When a layer of loose bottles or cans is swept off a pallet, a wall on each side keeps it together. Design that wall; both sides use the same one, 80 a year.

Heights are from the plane the containers slide on. The layer is 973 mm long and 263 high. Two air cylinders move the wall 60 mm inward and press with 590 N together. Their yokes stand 710 mm apart; each has two M5 threads, 36 mm apart along the layer, at height 159. Brackets overhead begin at 180. A gripper's tongue reaches up to 20 and must pass underneath. Measured along the layer from midway between the cylinders, a pusher stands 557 mm off one way and a retainer 568 mm off the other. Stacks may arrive leaning a little. Containers rub along the inner face, and it gets wet.

Wet glass and cans rub on it, so it is 5 mm stainless 304, laser-cut and folded once. At 1,100 mm it covers the layer and fits between pusher and retainer. It reaches from 28 mm, clear of the gripper's tongue, up to 174 mm, under the brackets.

The lowest 30 mm flares outward by 15 mm. That leads in a layer that rises out of line. It also stiffens the strip: bent between the two cylinders, the section is about five times stiffer than a flat one of the same height, which would bow by nearly 6 mm under 590 N.

Four M5 countersunk screws go in from the inner face. Their heads sit 2.9 mm deep in the 5 mm sheet, so nothing stands out for a container to catch on. The plate is alike at both ends, so one drawing serves left and right.

The part in CadQuery (millimetres):

```python
"""Side plate. z counts from the floor, and the containers slide at z = 3300. The inner face is x = 0, and y = 0 lies midway between the cylinders."""

import math

import cadquery as cq


def both(half, about=0):
    return (about - half, about + half)


CLEAR = {5: 5.5, 6: 6.6, 8: 9, 10: 11, 12: 13.5, 16: 17.5, 20: 22, 24: 26}
SWEEP_Z = 3300
GUIDED_25 = dict(w=93, t=42, yoke=10, bore=25, rod=12, guides=32, fix=17, screw=5, sink=7, tap_at=18, tap=5)
YOKE_GAP = 2
OVER_FINGERS = SWEEP_Z + 28
SIDE_PLATE_X = 440
SIDE_PLATE_T = 5
SIDE_FLARE = (15, 30)
SIDE_PLATE_HALF = 550
HANGER_Y = both(355, 5)
HANGER_Z = 3480
SIDE_CASE = (SIDE_PLATE_X + SIDE_PLATE_T + GUIDED_25["yoke"] + YOKE_GAP, HANGER_Z - GUIDED_25["t"] / 2)


def countersunk(body, plane, d, points):
    """Through holes for ISO 10642 heads in the face on that plane."""
    return body.copyWorkplane(cq.Workplane(plane)).pushPoints(points).cskHole(CLEAR[d], 2 * 1.13 * d, 90)


(out, high), top = SIDE_FLARE, HANGER_Z - 6
bend = OVER_FINGERS + high
angle = math.atan2(out, high)
t = SIDE_PLATE_T

# Sheet with its thickness towards +x; the bend has the inside radius t
part = (
    cq.Workplane("XZ")
    .polyline([
        (0, top),
        (0, bend),
        (out, OVER_FINGERS),
        (out + t * math.cos(angle), OVER_FINGERS + t * math.sin(angle)),
        (t, bend + t * math.tan(angle / 2)),
        (t, top),
    ])
    .close()
    .extrude(SIDE_PLATE_HALF, both=True)
)
part = part.edges("|Y").edges(cq.selectors.NearestToPointSelector((0, 0, bend))).fillet(2 * t)
part = part.edges("|Y").edges(cq.selectors.NearestToPointSelector((t, 0, bend + t * math.tan(angle / 2)))).fillet(t)

part = countersunk(
    part,
    cq.Plane(origin=(0, 0, SIDE_CASE[1]), xDir=(0, 1, 0), normal=(-1, 0, 0)),
    5,
    [(y + off, 0) for y in both((HANGER_Y[1] - HANGER_Y[0]) / 2) for off in both(GUIDED_25["tap_at"])],
)

result = part
```
